- Keeps a 14 kg slide-in battery from backing off its socket when the robot accelerates at 1.5 m/s².
- Datum: the middle of the battery's outer face, on the line of its fixing threads.
- Battery: M4 threads at ±130 along that line.
- Posts on either side: M4 threads at ±171.5 on the same line. Their faces are flush with the battery's.
- Above: the battery's hand opening begins 18 mm over the line, within ±65.
- Below: round door bosses of 7 mm radius, centred 22 mm under the line at ±171.5.
- It is removed for every battery change, from outside.
- Build rate: 1,000 a year.

The four threads share one line and one plane, so a flat strip does the job with no bend. It is laser-cut from 3 mm mild steel and zinc-plated.

The working load is small: 14 kg × 1.5 m/s² = 21 N. I allow ten times that for knocks. Each battery screw then pushes with 105 N, 41.5 mm from its post. At the screw hole, where 19.5 mm of width is left, the stress is 105 × 41.5/(19.5 × 3²/6) = 149 MPa, below the yield of 235.

The width is 24 mm, 12 mm each side of the line. That keeps 6 mm from the hand opening and 3 mm from the door bosses. The length is 358 mm, which leaves 7.5 mm beyond the outer screws. The holes are 4.5 mm, so the strip takes up small errors between battery and posts. The corners are rounded to 4 mm.

CAD program (CadQuery, mm):

```python
"""Battery bar."""

import cadquery as cq


def both_sides(spots):
    return [(side * x, y) for side in SIDES for x, y in spots]


SIDES = (1, -1)  # right, left
CLEAR = {3: 3.4, 4: 4.5, 5: 5.5, 6: 6.6, 8: 9, 10: 11}  # ISO 273 medium
STRIKE_X = 171.5
SHEET = 3
BATTERY_SCREW_X = 130

result = (
    cq.Workplane("XY")
    .box(2 * STRIKE_X + 15, 24, SHEET, centered=(True, True, False))
    .edges("|Z")
    .fillet(4)
    .faces(">Z")
    .workplane(origin=(0, 0, SHEET))
    .pushPoints(both_sides([(STRIKE_X, 0), (BATTERY_SCREW_X, 0)]))
    .hole(CLEAR[4])
)
```
